You're designing the visible outer shell of the right leg on a 250 mm walking toy. Zero is the flat joint with the inner shell: d outward, y backward from the hip, z up from the floor.

The joint's outline runs from y −13 to 19 at z 110, −17 to 20 at z 88 and −20 to 24 at z 45. At y 0, z 112 the leg swings on a 5 mm steel shaft that ends at d 2.8. A 7 mm washer, 0.5 thick, and an M3 pan-head screw go on its end and keep the leg on. A cap 9.6 mm across hides them. It has a 1.5 mm notch at the bottom of its rim and mustn't turn.

The foot's lug, 17.2 mm wide, hangs on a 3 mm pin, 30 long, at y 0, z 34, both centred on the joint. Round the lug the foot's top lies at z 30.4. From d 11 outward it is hollowed to z 25.4 under the pin, to make room for the shell's lower edge. The foot tilts up to 6.9° either way. A link 4 mm wide and 5 thick, also centred on the joint, runs inside the leg at y 12, from z 110.5 down to the foot. The inner shell offers three 5 mm nests for 2.3 mm screws, at (0, 99), (6.8, 66.4) and (1.6, 42.4), with floors at d 0, −3.8 and 4.2. Expect drops from 850 mm. Yearly need: 200,000.

Since this is the side people see, no screw head may show on it. The shell is a 1.3 mm ABS moulding with three 4.8 mm bosses inside. They drop into the inner shell's nests, which lines up the halves, and take screws from the far side.

At the hip, a well 9.8 mm wide has its floor at d 2.6. The shaft stands 0.2 mm proud of that floor, so the screw clamps the washer on the shaft and the leg stays free to turn. The floor is bored to 5.08 mm and shares the hip bearing with the inner shell. A key 1.2 mm wide at the bottom of the well fits the cap's notch and holds its angle.

The ankle boss stops at d 8.85, which leaves the lug 0.25 mm. Its blind hole goes to d 16, so the pin, which ends at d 15, is shut in and needs no fastening.

Panel lines 0.35 mm deep decorate thigh and shin and leave most of the wall. Everything opens along one pull.

The part in CadQuery (millimetres):

```python
"""Right outer leg. X runs backward from the hip and Y up from the floor; the joint lies on XY.

The shell is drawn outward along +Z and mirrored at the end, so the finished part's outside faces -Z.
"""

import math
import cadquery as cq

WALL = 1.3
PLAY = 0.25
PIVOT_PLAY = 0.08
DRAFT = 1
GROOVE_W, GROOVE_DEEP = 0.7, 0.35  # panel lines
KEY_W = 1.2
PILOT_D = 1.8
BOSS_D = 4.8
NEST = 0.8
HIP_Z = 112
ANKLE_Z = 34
HIP_STOP_Z = 99
SHAFT_D = 3
HIP_SHAFT_D = 5
THIGH_OUT = [(70, -12, 15.5, 11.8, 2.6, 2), (77, -15, 18, 13.2, 2.7, 2), (88, -16.6, 19.6, 14, 2.7, 2), (100, -15.8, 19.4, 12.6, 2.7, 2), (110, -13.4, 18.6, 9.4, 2.7, 2), (116, -9.6, 16, 6.4, 2.7, 2), (118.6, -5.5, 9, 4.4, 2.7, 2)]
SHIN_ROWS = [(23, -10, 17, 16.4, 2.7, 4), (33, -14, 21.5, 17.5, 2.7, 5), (45, -15.6, 24, 18.3, 2.7, 6), (57, -15.2, 23, 16.6, 2.7, 5), (68, -13.8, 19.4, 12.8, 2.7, 3.5), (75, -12.8, 16.7, 10.9, 2.6, 2), (82, -12.5, 16.3, 10.2, 2.6, 2)]
GUARD_ROWS = [(30, -19.4, 3, 12.4, 4.2, -8), (45, -19.7, 3, 12.6, 4.2, -8), (60, -18.4, 3, 12, 3.8, -7), (70, -16, 3, 10.4, 3.2, -5), (78, -13.8, 3, 9.3, 2.8, -4), (84, -12.6, 3, 8.4, 2.7, -4)]
KNEE = [(-22, 78.6), (-11, 77), (-1, 72.6), (5, 72.6), (13, 76), (24, 78)]  # lower edge of the thigh
HEM = [(-24, 35.8), (-13.5, 35.6), (-11.5, 33.6), (-4, 26.6), (4.5, 26.6), (11, 31.4), (16, 34), (28, 36.6)]  # lower edge of the shin
THIGH_LINE = [(8, 105.8), (-1.5, 105.4), (-7.4, 101), (-10, 90), (-10, 83), (-10.2, 78.6)]
SHIN_LINE = [(-9.4, 60.6), (-6.6, 57.4), (-5.8, 51), (-6, 41), (-7.2, 35.4), (-8.6, 32.8)]
LEG_SCREWS = [(0, HIP_STOP_Z, NEST), (6.8, 66.4, -3), (1.6, 42.4, 5)]  # x, y, and how far the inner shell's tube with the nest reaches past the joint; the second ends short of it, to clear the link that passes behind the boss
HIP_CAP_D = 9.6
HIP_CAP_SEAT = 2.6
HIP_WASHER = (7, 3.2, 0.5)
LUG_W = 17.2


def tan(degrees):
    return math.tan(math.radians(degrees))


def inset(points, by):
    """An outline moved inward."""
    turn = math.copysign(1, sum(a[0] * b[1] - a[1] * b[0] for a, b in zip(points, points[1:] + points[:1])))
    out = []
    for a, b, c in zip(points[-1:] + points[:-1], points, points[1:] + points[:1]):
        u, v = (cq.Vector(b) - cq.Vector(a)).normalized(), (cq.Vector(c) - cq.Vector(b)).normalized()
        way = (u + v) * (turn * by / (1 + u.dot(v)))
        out.append((b[0] - way.y, b[1] + way.x))
    return out


def box(x0, x1, y0, y1):
    return [(x0, y0), (x1, y0), (x1, y1), (x0, y1)]


def prism(points, z0, z1, draft=DRAFT):
    """An outline at z0 that narrows by the draft on its way to z1."""
    return (
        cq.Workplane("XY")
        .workplane(offset=z0)
        .polyline(points)
        .close()
        .workplane(offset=z1 - z0)
        .polyline(inset(points, abs(z1 - z0) * tan(draft)))
        .close()
        .loft(ruled=True)
    )


def post(at, d, z0, z1, draft=0.65):
    """A round post or hole, d across at z0, that widens by the draft on its way to z1."""
    length = abs(z1 - z0)
    way = cq.Vector(0, 0, math.copysign(1, z1 - z0))
    return cq.Workplane(obj=cq.Solid.makeCone(d / 2, d / 2 + length * tan(draft), length, cq.Vector(*at, z0), way))


def even(rows, count):
    """Rows at even steps, on curves that pass through the given ones and never overshoot them."""
    steps = [math.hypot(b[0] - a[0], max(abs(v - u) for u, v in zip(a[1:4], b[1:4]))) for a, b in zip(rows, rows[1:])]
    rates = [[(v - u) / h for u, v in zip(a, b)] for a, b, h in zip(rows, rows[1:], steps)]
    slopes = [rates[0], *([2 * p * q / (p + q) if p * q > 0 else 0 for p, q in zip(a, b)] for a, b in zip(rates, rates[1:])), rates[-1]]
    run, out = [sum(steps[:k]) for k in range(len(rows))], []
    for i in range(count):
        s = i * run[-1] / (count - 1)
        k = min(sum(r <= s for r in run), len(steps)) - 1
        t, h = (s - run[k]) / steps[k], steps[k]
        out.append([(1 + 2 * t) * (1 - t) ** 2 * a + t * (1 - t) ** 2 * h * p + t * t * (3 - 2 * t) * b + t * t * (t - 1) * h * q
                    for a, b, p, q in zip(rows[k], rows[k + 1], slopes[k], slopes[k + 1])])
    return out


def handle(fullness):
    """The handle of the cubic that draws a quarter of that fullness."""
    return (2 ** (-1 / fullness) - 0.5) / 0.375


def arch(poles):
    """Two cubics in one smooth edge: a quarter on each side of the crown."""
    a, b, c, d, e, f = poles
    return cq.Edge.makeSpline(
        [a, (c + d) * 0.5, f],
        tangents=[(b - a) * 3, (d - c) * 1.5, (f - e) * 3],
        parameters=[0, 1, 2],
        scale=False,
    )


def hull(rows, wall=0.0, count=12):
    """Half a smooth body along Y, through rows (y, x0, x1, depth, fullness, crown), from just under XY upward.
    With a wall it lies so far inside that skin. Its sides and both ends have draft."""
    rows = even(rows, count)
    near = [(rows[max(k - 1, 0)], rows[min(k + 1, count - 1)]) for k in range(count)]
    flares = [[way * (b[i] - a[i]) / (b[0] - a[0]) for i, way in ((1, -1), (2, 1), (3, 1))] for a, b in near]
    heights = [row[0] + wall * math.sin(math.atan(sum(flare) / 3)) for row, flare in zip(rows, flares)]
    heights[0], heights[-1] = rows[0][0] + wall, rows[-1][0] - wall
    if wall > 0:
        for k in range(1, count - 1):
            heights[k] = max(heights[k], heights[k - 1] + 0.5 * (rows[k][0] - rows[k - 1][0]))
            heights[-1 - k] = min(heights[-1 - k], heights[-k] - 0.5 * (rows[-k][0] - rows[-1 - k][0]))
    sections = []
    for k, ((y, x0, x1, depth, fullness, crown), flare, height) in enumerate(zip(rows, flares, heights)):
        left, right, top = (wall * math.hypot(1, m) - m * (height - y) for m in flare)
        x0, x1, depth, full = x0 + left, x1 - right, depth - top, handle(fullness)
        rise = full * depth
        lean0, lean1 = (tan(1.2) * (rise + 1) * math.hypot(1, m) for m in flare[:2])
        poles = [(x0, -1), (x0 + lean0, rise), (crown + (x0 + lean0 - crown) * full, depth), (crown + (x1 - lean1 - crown) * full, depth), (x1 - lean1, rise), (x1, -1)]
        tilt = tan(0.8) * (1 - 2 * k / (count - 1))
        poles = [cq.Vector(x, height + tilt * z, z) for x, z in poles]
        sections.append(cq.Wire.assembleEdges([arch(poles), cq.Edge.makeLine(poles[-1], poles[0])]))
    return cq.Workplane(obj=cq.Solid.makeLoft(sections))


def panel_line(points, floor):
    """The cutter of a panel line that follows the points, down to the given body."""
    middle = cq.Edge.makeSpline([cq.Vector(*at) for at in points])
    left, right = [], []
    for k in range(13):
        at, along = middle.positionAt(k / 12), middle.tangentAt(k / 12) * (GROOVE_W / 2)
        left.append((at.x - along.y, at.y + along.x))
        right.append((at.x + along.y, at.y - along.x))
    return (
        cq.Workplane("XY")
        .spline(left)
        .lineTo(*right[-1])
        .spline(right[-2::-1], includeCurrent=True)
        .close()
        .extrude(40)
        .cut(floor)
    )


def boss(at, z0, z1=45):
    """A boss with its pilot hole, from its tip at z0."""
    return post(at, BOSS_D, z0, z1).cut(post(at, PILOT_D + 0.05, z0, z1, -0.55))


def bore(at, d, z0, narrowest, z1, draft=0.55):
    """A long bore that two core pins form."""
    return post(at, d, narrowest, z0, draft).union(post(at, d, narrowest, z1, draft))


def lead_in(at, d, z, way, size=0.5):
    """The chamfer at the mouth of a bore that runs that way from z."""
    return post(at, d - 0.2, z + way * (size + 0.1), z - way * 0.01, 45)


def thigh(wall):
    return hull(THIGH_OUT, wall, 14)


def shin(wall):
    return hull(SHIN_ROWS, wall, 10)


def above(edge, lift=0.0, draft=DRAFT):
    """What lies above an edge in a leg's side view."""
    return prism([(x, y + lift) for x, y in edge] + [(edge[-1][0], 130), (edge[0][0], 130)], -2, 30, draft)


def leg(wall):
    upper = thigh(wall).intersect(above(KNEE, wall * 1.2, 2))
    return shin(wall).union(hull(GUARD_ROWS, wall, 8)).union(upper)


def leg_half():
    ankle = post((0, ANKLE_Z), 6, LUG_W / 2 + PLAY, 30).cut(post((0, ANKLE_Z), SHAFT_D, 16, 0, 0.55))
    inside = leg(WALL)
    for x, y, meet in LEG_SCREWS:
        inside = inside.cut(boss((x, y), meet - NEST))
    inside = inside.cut(post((0, HIP_Z), HIP_CAP_D + 2.4, -0.5, 20, 1)).cut(ankle)
    below = cq.Workplane("XY").box(600, 600, 150, centered=(True, True, False)).translate((0, 0, -150))
    return (
        leg(0)
        .intersect(above(HEM))
        .cut(below)
        .cut(inside)
        .cut(panel_line(THIGH_LINE, thigh(GROOVE_DEEP)))
        .cut(panel_line(SHIN_LINE, shin(GROOVE_DEEP)))
        .cut(bore((0, HIP_Z), HIP_SHAFT_D + PIVOT_PLAY, -1, HIP_CAP_SEAT - 0.6, 20))
        .cut(lead_in((0, HIP_Z), HIP_SHAFT_D + PIVOT_PLAY, 0, 1, 0.3))
    )


def hip_well():
    return post((0, HIP_Z), HIP_CAP_D + 0.2, HIP_CAP_SEAT, 20, 1)


def cap_key():
    """Stands on the well's floor, and sets the slope of the cap."""
    return prism(box(-KEY_W / 2, KEY_W / 2, -HIP_CAP_D / 2 - 0.6, -HIP_WASHER[0] / 2 - 0.4), -0.5, 1, 3)


def outer_leg():
    part = leg_half()
    for x, y, meet in LEG_SCREWS:
        if meet < NEST:
            part = part.union(boss((x, y), meet - NEST, 1))
    part = part.cut(hip_well().cut(cap_key().translate((0, HIP_Z, HIP_CAP_SEAT))))
    return part.cut(prism(box(-1, 1, HIP_Z + HIP_CAP_D / 2 - 1, HIP_Z + HIP_CAP_D / 2 + 0.5), HIP_CAP_SEAT, 10, -0.6))  # room for the cap's gate mark


result = outer_leg().mirror("XY")
```
